Two toothed belts raise the inner tube of a telescopic column, and this part grips one of them to the tube. The belt is an AT5, 16 mm wide, with a back 1.65 mm thick and teeth 1.2 mm high at 5 mm pitch that face the clamp. The tube has M4 threads at (±14, ±10) from the clamp's centre, the second figure being along the belt. The clamp lies in a channel 42 mm wide and goes in through a window of 42 by 44 mm. From the face on which the belt's back rests, 7.3 mm are free to the next tube's wall, which slides past. Each belt carries 140 N at rest, and I allow 250 N for starts and stops. 200 a year.

The teeth should carry the load, not friction. Eight grooves at the belt's pitch share 250 N, or 31 N a tooth. They need 40 mm of length, and a 40 mm square passes the window with room to spare.

The belt lies in a recess 16.5 mm wide and 1.65 mm deep, as deep as its back is thick. The clamp therefore closes on the surface behind the belt without crushing the cords. The grooves go 1.2 mm deeper and leave 1.9 mm of metal over them.

A 4.76 mm plate leaves 2.5 mm to the passing wall. The four M4 screws stand outside the belt and are countersunk, since heads on top would use up that gap.

Grooves of a set depth have to be milled, and a 3.4 mm slot suits a small end mill. The material is 6061-T6, anodised against wear from the belt.

CAD program (build123d, mm):

```python
"""Belt clamp. Runs 2.5 clear of the middle tube's wall."""

from build123d import *

UP = (0, 0, 1)
RIGHT = (1, 0, 0)
BACK = (0, 1, 0)
HANGING = (Align.CENTER, Align.CENTER, Align.MAX)
CLEARANCE = {3: 3.4, 4: 4.5, 5: 5.5, 6: 6.6, 8: 9.0}  # ISO 273, medium
FLAT_HEAD = 2.24  # ISO 10642: head over thread
PLATE_5 = 4.76
STAGE_BELT_W = 16
STAGE_BELT_T = 1.65
CLAMP_W = 40
CLAMP_L = 40
CLAMP_SCREW_Y = 14
TOOTH_W, TOOTH_H, TOOTH_Y = 3.4, 1.2, (2.5, 7.5, 12.5, 17.5)


def at(x=0, y=0, z=0, way=UP):
    return Plane((x, y, z), x_dir=BACK if way[0] else RIGHT, z_dir=way).location


def pair(half, middle=0):
    return (middle - half, middle + half)


def both(values):
    return [side * v for side in (-1, 1) for v in values]


def grid(xs, ys, zs, way=UP):
    xs, ys, zs = (v if isinstance(v, (tuple, list)) else [v] for v in (xs, ys, zs))
    return [at(x, y, z, way) for x in xs for y in ys for z in zs]


def block(xs, ys, zs, mode=Mode.ADD):
    with Locations((xs[0], ys[0], zs[0])):
        Box(xs[1] - xs[0], ys[1] - ys[0], zs[1] - zs[0], align=Align.MIN, mode=mode)


def drill(places, d, depth):
    with Locations(*places):
        Cylinder(d / 2, depth, align=HANGING, mode=Mode.SUBTRACT)


def sink(places, d, mouth):
    with Locations(*places):
        Cone(d / 2, mouth / 2, (mouth - d) / 2, align=HANGING, mode=Mode.SUBTRACT)


def clear(places, size, depth):
    drill(places, CLEARANCE[size], depth)


def countersink(places, size, depth):
    clear(places, size, depth)
    sink(places, CLEARANCE[size], FLAT_HEAD * size)


def prism(outline, z0, z1, mode=Mode.ADD, place=Location()):
    extrude(place * Pos(0, 0, z0) * outline, z1 - z0, dir=Plane(place).z_dir, mode=mode)


def rounded(length, width, radius, x=0, y=0):
    with BuildSketch() as outline:
        with Locations((x, y)):
            RectangleRounded(length, width, radius)
    return outline.sketch


def slot(length, width, x=0, y=0, angle=0):
    with BuildSketch() as outline:
        with Locations((x, y)):
            SlotCenterToCenter(length, width, rotation=angle)
    return outline.sketch


def clamp_holes(z):
    return grid(pair(CLAMP_SCREW_Y), pair(CLAMP_L / 4), z)


def belt_jaw(thickness):
    """A recess for an AT5 belt, with eight grooves for its teeth."""
    prism(rounded(CLAMP_W, CLAMP_L, 2), 0, thickness)
    block(pair(STAGE_BELT_W / 2 + 0.25), pair(CLAMP_L), (0, STAGE_BELT_T), Mode.SUBTRACT)
    for y in both(TOOTH_Y):
        prism(slot(STAGE_BELT_W, TOOTH_W, y=y), 0, STAGE_BELT_T + TOOTH_H, Mode.SUBTRACT)


with BuildPart() as piece:
    belt_jaw(PLATE_5)
    countersink(clamp_holes(PLATE_5), 4, PLATE_5)

result = piece.part
```
